To track a saw band, its idler wheel must tilt slightly. This part holds the wheel's axle and does the tilting.
- Datum: axle axis, x toward the drive wheel, heights up from the part's wheel-side face.
- Axle: 12.03 mm diameter, entering 11.5 mm, held for life.
- Housing pocket: x −43.5 to 12.5, 29 mm wide, roof at 18 mm. Beyond it, a slot 14.1 mm wide runs to x 36.
- Pivot pin: 6 mm, across the slot at x 18, height 8 mm.
- An M8 screw pulls from above at x −34; another presses on the back at x 0.
- Tilt: 1.5° either way, then locked.
- Load: 1600 N toward +x, 16 mm below the datum face.
- Dusty, dry. 2,000 a year.

The band's pull acts 24 mm below the pin and tries to swing the block's tail out of the pocket. The pulling screw stands 52 mm from the pin, so it carries 1600 x 24 / 52 = 740 N, which is light for M8. One turn tilts the block by 1.25 / 52, or 1.4°, fine enough for tracking.

A plain block does this, so I saw it from bright flat bar in S235: 24 mm wide, 16 mm thick and 67 mm long. One end is milled to a tongue 14 mm wide, which the slot guides with 0.05 mm a side. Under the 18 mm roof, 2 mm stays free; the tail moves 1.5 mm.

The axle's bore is reamed to 12 mm for a press fit and stops short of the back, so the second screw has solid steel to press on. At the bore's edge the band's pull alone presses with about 140 MPa, below the steel's yield of 235 MPa. The 0.03 mm of press comes on top: it stresses the bore's skin to 210,000 x 0.03 / 12 = 525 MPa, so the skin yields as the axle goes in. The yielding ends at a radius of 6 x √(525 / 235), or 9 mm, and the 3 mm of elastic steel left on each side keeps the axle gripped. The pin's hole is 6.05 mm, to turn freely. The block is blackened.

The model, in CadQuery:

```python
"""Tilt block. The origin lies on the axle's axis, 28 mm above the wheel-side face, so that face is at z -28."""

import cadquery as cq

TRACKING_X, TILT_PIN, TILT_W = -34, (18, -20), (-28, -12)
AXLE_D = 12
AXLE_IN = 11.5
SLIDE_FORK = 7
SLIDE_PLAY = 0.05
TILT_HALF = 12
TILT_PIN_D = 6
TILT_X = (TRACKING_X - 7, TILT_PIN[0] - 7, TILT_PIN[0] + 8)  # tail, shoulder and tongue's end

x, z = TILT_PIN
height = TILT_W[1] - TILT_W[0]
base = cq.Workplane("XY", origin=(0, 0, TILT_W[0]))

body = base.center(TILT_X[0], 0).box(
    TILT_X[1] - TILT_X[0], 2 * TILT_HALF, height, centered=(False, True, False)
)
tongue = base.center(TILT_X[1], 0).box(
    TILT_X[2] - TILT_X[1], 2 * SLIDE_FORK, height, centered=(False, True, False)
)
pin = (
    cq.Workplane("XZ", origin=(x, 0, z))
    .circle((TILT_PIN_D + SLIDE_PLAY) / 2)
    .extrude(SLIDE_FORK, both=True)
)

tilt = (
    body.union(tongue)
    .cut(pin)
    .cut(base.center(TRACKING_X, 0).circle(8 / 2).extrude(height))
    .cut(base.circle(AXLE_D / 2).extrude(AXLE_IN + 0.2))
    .cut(base.circle((AXLE_D - 0.2) / 2).extrude(AXLE_IN + 0.8))
)

result = tilt
```
